Students want to see the regulator and wiring in the rear half of their rover while it runs. Design the cover over that bay.

Datum: the front screw on either side, x rearward, h upward.

- Chassis: two flat sides, 66 mm over their outer faces. Their top edge is at h = 5.5 as far as x = 12, then falls 36 mm over the next 99 mm.
- Threads: M3 nuts in each side at (0, 0) and (68, −20.5).
- Leads inside rise to h = 16 and must not be pressed.
- Cable loops leave the bay at front and rear, so those ends stay open.
- Cover from at least x = −15 to x = 85.
- Dry use, light knocks, 5 to 35 °C. Ten a year, so tooling must cost next to nothing.

To be seen through, the cover is clear 2 mm acrylic. A formed dome would need a mould. A flat blank, laser-cut and bent hot over a simple form along two lines, does not, and the open ends come free with it.

The inside width equals the chassis's 66 mm, so the flanks lie flat on the sides and the screws do not bend them. The roof's underside is at h = 17.5, clear of the leads. The bends have a 3 mm inside radius.

The lower edge follows the chassis: level at first, then falling parallel to the sloping top, so the flanks overlap the sides without hiding more of them than the screws need. It turns up again behind the rear screw.

Acrylic cracks from tight holes near an edge. The holes are therefore 3.6 mm for M3 screws, with at least 3.5 mm of material to the edge, and the corners are rounded.

The model, in OpenSCAD:

```openscad
/*
Clear cover.

The model's origin is on top of the roof, midway between the flanks; the front screws lie at x = 16, z = -19.5.
Heights in the constants count from a level 88.5 mm below the front screws.
*/

$fn = 96;
eps = 0.01;

SIDE_IN = 31;
SIDE_THICK = 2;
SIDE_OUT = SIDE_IN + SIDE_THICK;
COVER_SCREWS = [[16, 88.5], [84, 68]];
DECK_H = 47;
ROOF_H = 108;
COVER_THICK = 2;
COVER_RADIUS = 3;
COVER_FRONT = -2;
COVER_REAR = 105;
COVER_EDGE = [[COVER_FRONT, 83, 3], [26, 83, 10], [86, 61, 6], [COVER_REAR, 70, 6]];

half = SIDE_OUT + COVER_THICK;

function unit(v) = v / norm(v);

// The points of an arc of radius r that rounds corner p between its neighbours a and b.
function corner_arc(a, p, b, r) =
    let (
        u = unit(a - p),
        v = unit(b - p),
        angle = acos(u * v) / 2,
        centre = p + unit(u + v) * r / sin(angle),
        first = p + u * r / tan(angle) - centre,
        start = atan2(first[1], first[0]),
        sweep = sign(cross(v, u)) * (180 - 2 * angle),
        steps = max(8, ceil($fn * abs(sweep) / 360))
    )
    [for (i = [0 : steps]) centre + r * [cos(start + sweep * i / steps), sin(start + sweep * i / steps)]];

// A closed outline through [u, v, corner radius]; radius 0 keeps the corner sharp.
module outline(corners) {
    n = len(corners);
    points = [for (c = corners) [c[0], c[1]]];
    polygon([
        for (i = [0 : n - 1])
            each corners[i][2] > 0
                ? corner_arc(points[(i + n - 1) % n], points[i], points[(i + 1) % n], corners[i][2])
                : [points[i]]
    ]);
}

// A block with its top at y = 0 and both top corners rounded.
module rounded_top(half, drop, radius) {
    hull() {
        for (side = [-1, 1])
            translate([side * (half - radius), -radius])
                circle(radius);
        translate([-half, -drop])
            square([2 * half, 1]);
    }
}

// The section of the bent sheet: a roof with a flank on either side.
module roof_section(half, drop, thick, radius) {
    difference() {
        rounded_top(half, drop, radius + thick);
        translate([0, -thick])
            rounded_top(half - thick, drop, radius);
    }
}

// The cover as seen from the side, with its screw holes.
module side_view() {
    seen = [
        [COVER_FRONT, 1, 0],
        for (c = COVER_EDGE) [c[0], c[1] - ROOF_H, c[2]],
        [COVER_REAR, 1, 0]
    ];
    difference() {
        outline(seen);
        for (screw = COVER_SCREWS)
            translate([screw[0], screw[1] - ROOF_H])
                circle(d = 3.6);
    }
}

module cover() {
    intersection() {
        translate([COVER_FRONT - eps, 0, 0])
            rotate([90, 0, 90])
                linear_extrude(COVER_REAR - COVER_FRONT + 2 * eps)
                    roof_section(half, ROOF_H - DECK_H, COVER_THICK, COVER_RADIUS);
        rotate([90, 0, 0])
            linear_extrude(2 * (half + 1), center = true)
                side_view();
    }
}

cover();
```
